- Purpose: tie together one end of a four-bar intake grate and hold it up against a boat's bottom.
- It lies in a recess through the 5 mm keel plate, 27 mm fore and aft and 178 mm across, with 4 mm corners. Above it is the milled face of an aluminium duct.
- From the middle of the recess, the duct has M5 threads at 0 and 48 mm to each side.
- The bars are 6 mm thick and stand at 24 and 72 mm to each side. Each has a tab 10 mm long and 5 mm deep to be joined here.
- Suction goes straight into the duct. This piece takes a downward pull of 500 N when someone tugs at a caught rope.
- The outside must be flush, for water flow and trailer rollers. It sits in salt water all season.
- Quantity: 24 a year.

The strap fills a recess as deep as the keel plate, so 5 mm plate makes it flush. At 25 × 176 mm it has 1 mm of play all round.

Four openings of 11.5 × 7.5 mm take the bars' tabs with 1.5 mm of play in each direction. That lets all four bars drop in before welding, and the weld fills the gap from below.

Three countersunk M5 screws sit between the tabs, at 0 and 48 mm each side. Nearly 15 mm of metal remains between each countersink and the nearest opening. A rope catches on one bar, so the screws don't share its pull evenly. The worst is 500 N on an outer bar, 24 mm outboard of the last screw: levering about the middle screw, it puts 500 × 72 / 48 = 750 N on the outer one, which an M5 screw holds easily.

The strap itself is the weak spot, and sets the alloy. That pull bends it with 500 N × 24 mm = 12 N·m at the outer screw, 160 to 180 MPa across the countersunk hole. 5052-H32 yields at 160 MPa, and at about half that where the welds soften it, so a strap of it could bend and hang below the keel. I chose 5083-H116, which yields at 215 MPa.

Welding can soften that alloy to 125 MPa, but in 5 mm plate the softening ends about 20 mm from a MIG weld, which is where the middle of the outer hole lies. Nearer the weld the pull bends the strap less: 10 mm from the opening it is 500 N × 14 mm = 7 N·m on the full section, about 67 MPa. The near edge of the outer hole is still in the softened part, though, and there the pull reaches about 140 MPa at the surface, which may yield slightly. The strap doesn't fold: even if it were soft right across the hole, its plastic section modulus of 108 mm³ would carry 108 × 125 MPa = 13.5 N·m, against 12 N·m. The margin at the hole is thin, so the strap mustn't get hotter than it need.

I laser cut the strap from 5083-H116, which welds to the bars, then countersink it in a jig so that no screw head stands out. The tabs are MIG welded one at a time, and the strap cools in between, so that the softening spreads no further. After welding, the beads on the underside are ground flush, and it is painted.

The part in CadQuery (millimetres):

```python
"""Grate strap, of aluminium 5083-H116. Lies in the keel's opening, and is screwed up to the duct."""

import cadquery as cq

BOTTOM_T = 5
TAB_PLAY = 1.5
LAND = [(384, 88), (600, 126), (715, 126), (950, 88)]  # corners of the duct's mouth, along and across the boat; only the first y is used here, as half the strap's length
GRATE_Y = (-72, -24, 24, 72)
GRATE_T = 6
GRATE_TAB = 10
GRATE_STRAP_W = 25
GRATE_SCREW_Y = (-48, 0, 48)

result = (
    cq.Workplane("XY")
    .box(GRATE_STRAP_W, 2 * LAND[0][1], BOTTOM_T, centered=(True, True, False))
    .edges("|Z")
    .fillet(4)
    .faces(">Z")
    .workplane(origin=(0, 0, 0))
    .pushPoints([(0, y) for y in GRATE_Y])
    .rect(GRATE_TAB + TAB_PLAY, GRATE_T + TAB_PLAY)
    .cutThruAll()
    .faces("<Z")
    .workplane(origin=(0, 0, 0))
    .pushPoints([(0, y) for y in GRATE_SCREW_Y])
    .cskHole(5.5, 11.2, 90)
)
```
